This part closes the top of a rack battery's sheet-metal case and comes off by hand for service. Measured from the case's middle (x), front face (y) and underside (z), the side walls stand 435 mm apart inside, the rear wall's inner face is at y 453.5, and all end at z 163, where the top should lie flush. Ledges reach 2 mm in from the walls with their tops at z 145, at y 280 on both sides and x ±140 at the rear. The front panel's top flange is at z 161.8 back to y 24, its side flanges fill the space along the walls there, and its front edge is rounded to y 3.5. M4 screws enter through the walls at z 152: y 50, 175, 300 and 425 on each side, x 0 and ±170 at the rear. Screw heads inside reach z 160.6. It sees only handling loads, indoors; 4,000 are needed a year.

The gap between the panel's flange and the flush top sets the sheet: 163 - 161.8 = 1.2 mm of DC01, which also leaves 1.2 mm over the screw heads inside. It is laser-cut, folded on three sides and powder-coated.

The outside is 434.2 wide, 0.4 mm clear of each wall, to take up powder and scatter in the folds. The flanges are 18 deep, so that they stand on the ledges when the top is flush. Their eleven 5.4 mm holes for clinch nuts then face the screws.

The side flanges begin at y 26, behind the panel's own flanges. Ahead of that the lid is a flat tongue lying on the panel. It stops at y 3.5, where the panel's edge rounds away, and is lifted there. Small reliefs end the folds at the front, and the rear corners are cut open.

The model, in CadQuery:

```python
"""Lid. Its flanges drop between the tray's walls onto their ledges; its front edge, by which it is lifted, lies on the panel.

x and y are the case's; z = 0 is the lid's top face, which lies at z 163 in the case."""

import cadquery as cq

WIDTH, DEPTH = 438, 455
TRAY_T = 1.5
LID_T = 1.2
PANEL_T = 2
BEND_R = 1.5
CORNER_RELIEF = 4.5
RELIEF_W = 2
INNER_W = WIDTH - 2 * TRAY_T
WALL_PLAY = 0.4  # between the tray's walls and the flanges of lid and panel, for the powder and the scatter of their bends
NESTED_W = INNER_W - 2 * WALL_PLAY
SET_BACK = PANEL_T + BEND_R  # tray and lid begin behind the panel's rounded edge
PANEL_FLANGE, LID_FLANGE = 24, 18
CLINCH = {4: (5.4, 7.9, 2), 5: (6.4, 8.7, 2), 6: (8.7, 11, 4)}  # shank, body, height
CROSS_SCREW_XS = (-170, 0, 170)  # along the rear
LID_SCREW_YS, LID_SCREW_DROP = (50, 175, 300, 425), 11
SIDES = (-1, 1)

rear, flange_from = DEPTH - TRAY_T - WALL_PLAY, PANEL_FLANGE + RELIEF_W


def long_edges(body, z):
    """The bend edges of the lid that lie at this level, without those of its corner reliefs."""
    return body.edges().filter(
        lambda edge: abs(edge.Center().z - z) < 0.01
        and edge.Center().y > flange_from
        and edge.Length() > WIDTH / 4
    )


lid = (
    cq.Workplane("XY", origin=(0, flange_from, -LID_FLANGE))
    .box(NESTED_W, rear - flange_from, LID_FLANGE, centered=(True, False, False))
)
inside = (
    cq.Workplane("XY", origin=(0, 0, -LID_T - LID_FLANGE))
    .box(NESTED_W - 2 * LID_T, rear - LID_T, LID_FLANGE, centered=(True, False, False))
)
front = cq.Workplane("XY", origin=(0, SET_BACK, -LID_T))
lid = (
    lid.cut(inside)
    .union(front.box(NESTED_W, PANEL_FLANGE - SET_BACK, LID_T, centered=(True, False, False)))
    .union(front.box(NESTED_W - 2 * SET_BACK, flange_from - SET_BACK, LID_T, centered=(True, False, False)))
)

reliefs = (
    cq.Workplane("XY")
    .pushPoints([(s * NESTED_W / 2, rear) for s in SIDES])
    .rect(2 * CORNER_RELIEF, 2 * CORNER_RELIEF)
    .extrude(-LID_FLANGE)
)
lid = lid.cut(reliefs)

lid = long_edges(lid, -LID_T).fillet(BEND_R)
lid = long_edges(lid, 0).fillet(BEND_R + LID_T)

side_holes = (
    cq.Workplane("YZ")
    .pushPoints([(y, -LID_SCREW_DROP) for y in LID_SCREW_YS])
    .circle(CLINCH[4][0] / 2)
    .extrude(WIDTH / 2, both=True)
)
rear_holes = (
    cq.Workplane("XZ")
    .pushPoints([(x, -LID_SCREW_DROP) for x in CROSS_SCREW_XS])
    .circle(CLINCH[4][0] / 2)
    .extrude(-DEPTH)
)
lid = lid.cut(side_holes).cut(rear_holes)

result = lid
```
